Between the side rails of a tracked robot, the moving track and drive wheel lie open to hands and brushwood. A guard has to close that opening. x counts from the frame's middle, z from the floor, and depth outward from the frame's side.

- The opening runs from z 180 to 320, between corner posts at x -375 and 375. The posts are 30 mm wide and have slots for M6 nuts along their outer faces.
- A plate on the lower rail reaches up to z 178 and stands out 5 mm. Clamps on the upper rail reach down to z 322.
- The guard may stand out 40 mm at most.
- Someone may lean on its middle with 100 N.
- It comes off with hand tools for work on the track.
- Rain and mud; 20 a year.

A flat sheet would be the simplest guard, but it has to span 750 mm between posts. At 1.5 mm thick and 132 high its second moment is 132 x 1.5³ / 12 = 37 mm⁴, and in plain bending 100 N would bow it by more than 100 mm.

I fold depth into it instead: a face 80 mm high, with a flap at 45 degrees along its top and bottom. The guard stands out 27 mm and is about 132 mm high, which leaves some 4 mm to each rail and clears the plate and clamps.

End walls fold back to feet that lie flat on the posts. Each foot has two 6.6 mm holes, 90 mm apart, so four M6 screws free the guard.

It is laser-cut from DC01, which folds well, and powder-coated against rust. The free edges are broken by 0.3 mm first, since hands meet them and paint thins on sharp edges.

CAD program (build123d, mm):

```python
"""Side cover, drawn lying on its outer face. x is the brief's; y is height from the middle of the opening, which is the brief's z 250;
z runs inward, from the face at 0 to the posts at 27."""

import math
from build123d import *

CLEAR = {3: 3.4, 4: 4.5, 6: 6.6, 8: 9}  # clearance holes by thread
EDGE_BREAK = 0.3  # brushed onto the free edges, as the guard is too long for a tumbler
BAR = 30
FRAME_L = 780
COVER_T, COVER_FACE, COVER_H, COVER_FLANGE, COVER_SCREWS = 1.5, 80, 130, 27, 90
SIDE_DEPTH = 27
SIDE_FOLD = 45
OUTWARD = (Align.CENTER, Align.MIN)


def holes(d, *points):
    """Round holes in the sketch that is being drawn."""
    add([Face(Wire.make_circle(d / 2)).moved(Pos(*p)) for p in points], mode=Mode.SUBTRACT)


def bend(panel, a, b, angle, t, radius=None):
    """Adds a bend to the edge a-b of a sheet that lies left of it on panel, and gives the plane of the flange,
    whose y runs on away from the bend. A positive angle folds up."""
    radius = radius or t
    p, q, up = panel.from_local_coords(a), panel.from_local_coords(b), panel.z_dir
    along = (q - p).normalized()
    axis = Axis(p + up * (t + radius if angle > 0 else -radius), -along if angle > 0 else along)
    add(Solid.revolve(Face(Wire.make_polygon([p, q, q + up * t, p + up * t])), abs(angle), axis))
    middle = axis.position + ((p + q) / 2 - axis.position).rotate(Axis((0, 0, 0), axis.direction), abs(angle))
    return Plane(origin=middle, x_dir=-along, z_dir=up.rotate(Axis((0, 0, 0), axis.direction), abs(angle)))


def flange(plane, width, length, t, d=0, at=(), brushed=False):
    with BuildSketch(plane) as leg:
        Rectangle(width, length, align=OUTWARD)
        if at:
            holes(d, *at)
    plate = extrude(leg.sketch, t, mode=Mode.PRIVATE)
    if brushed:  # on its three free sides
        plate = plate.chamfer(EDGE_BREAK, None, [e for e in cut_edges(plate, t) if plane.to_local_coords(e.center()).Y > t])
    add(plate)


def cut_edges(sheet, t):
    """Where the two faces of a folded sheet meet its cut outline and its windows."""
    sides = {}
    for face in sheet.faces():
        for edge in face.edges().filter_by(lambda e: not e.is_closed):
            sides.setdefault(edge, []).append(face.normal_at(edge @ 0.5))
    return [edge for edge, normals in sides.items() if len(normals) == 2 and edge.length > t + 0.1 and abs(normals[0].dot(normals[1])) < 0.5]


brushed = True
length = FRAME_L
depth = SIDE_DEPTH
fold = SIDE_FOLD
brushed = brushed

t = COVER_T
a, b = length / 2 - COVER_FLANGE - t, COVER_FACE / 2
wall, flap = depth - 4 * t, (depth - 2 * t) / math.sin(math.radians(fold))
with BuildPart() as cover:
    with BuildSketch():
        Rectangle(2 * a, 2 * b)
    extrude(amount=t)
    for s in (-1, 1):
        flange(bend(Plane.XY, (s * a, s * b), (-s * a, s * b), fold, t), 2 * a, flap, t, brushed=brushed)
        end = bend(Plane.XY, (s * a, -s * b), (s * a, s * b), 90, t)
        with BuildSketch(end):
            Polygon((-b, 0), (b, 0), (COVER_H / 2 - 2, wall), (2 - COVER_H / 2, wall), align=None)
        extrude(amount=t)
        foot = bend(end, (COVER_H / 2 - 2, wall), (2 - COVER_H / 2, wall), -90, t)
        flange(foot, COVER_H - 4, COVER_FLANGE - 2 * t, t, CLEAR[6], [(k * COVER_SCREWS / 2, COVER_FLANGE - 2 * t - BAR / 2) for k in (-1, 1)])
    if brushed:  # end walls and feet
        chamfer([e for e in cut_edges(cover.part, t) if e.center().Z > 2 * t and abs(e.center().X) > a + t / 2], EDGE_BREAK)

result = cover.part
```
